- Bolts the lower edge of a tall outdoor steel door when the lock's plate is turned by 90°.
- Datum: the lock spindle; distances are downward.
- The plate carries a 10 mm shoulder screw, 35 from the spindle. Locked, it points straight down; unlocked, it points sideways.
- The sill is at 955. A stop rises 25 from it, and its foot, 3 thick, lies on the sill under the rod. The rod must pass behind the stop and pull the door onto a foam seal.
- A fixed guide, 4 thick, stands at about 897. Its window is 26 wide and takes a bar up to 8 thick.
- Wind suction puts 223 N on the tip, square to the door.
- Rain, frost to -45 °C, little care.
- 300 a year.

A straight flat bar does this, so the rod is S235, 25 x 8, sawn, drilled and zinc plated. It fills the guide's window with 1 mm of side play, which it needs because the screw's sideways swing tilts it by about 2°.

From the 10.3 hole to the tip it measures 914. Locked, the tip is at 949: 6 above the sill, 3 above the stop's foot and 19 behind the stop. Unlocked, the screw has risen by 35, and the tip clears the stop by 16.

The tip is sawn to a ramp at 40° on the side toward the stop. It slides behind the stop's edge even when the door stands a few millimetres out, and draws it onto the seal.

The wind bends the rod over the 52 from guide to tip: 223 x 52 / 267 = 43 MPa.

The model, in build123d:

```python
"""Lower lock rod. The origin is the screw's hole, 35 below the spindle when locked; X runs down to the tip, and the face on z = 0 is toward the stop."""

from functools import cache
from math import cos, radians, sin
from build123d import *

BASE_H = 60
LOCK_Z = 1015
ROD_NOTCH = (86, 148)
NOTCH_DEEP = 10
LOCK_THROW = 35
ROD_W = 25
ROD_T = 8
TIP_GAP = 6
RAMP_ANGLE = 40
RUN_D = 10.3
THROUGH = 4000


def span(size, middle=0):
    return middle - size / 2, middle + size / 2


def drill(plane, d, spots, depth=None):
    """Holes square to the plane: through all, or to a depth along its normal."""
    with BuildSketch(plane) as holes:
        with Locations(*spots):
            Circle(d / 2)
    extrude(holes.sketch, amount=depth or THROUGH, both=not depth, mode=Mode.SUBTRACT)


def block(xs, ys, zs, mode=Mode.ADD):
    with Locations((sum(xs) / 2, sum(ys) / 2, sum(zs) / 2)):
        Box(*(abs(b - a) for a, b in (xs, ys, zs)), mode=mode)


def lock_rod(to_frame, notched=False):
    """The ramp on its tip draws the leaf onto the seal. The wind's 223 N on the tip gives it 43 MPa."""
    tip = to_frame - LOCK_THROW - TIP_GAP
    block((-ROD_W / 2, tip), span(ROD_W), (0, ROD_T))
    drill(Plane.XY, RUN_D, [(0, 0)])
    if notched:
        block([tip - x for x in ROD_NOTCH], (ROD_W / 2 - NOTCH_DEEP, ROD_W / 2), (0, ROD_T), Mode.SUBTRACT)
    split(bisect_by=Plane((tip, 0, ROD_T), z_dir=(-sin(radians(RAMP_ANGLE)), 0, cos(radians(RAMP_ANGLE)))), keep=Keep.TOP)


@cache
def make_lower_lock_rod():
    with BuildPart() as part:
        lock_rod(LOCK_Z - BASE_H)
    return part.part


result = make_lower_lock_rod()
```
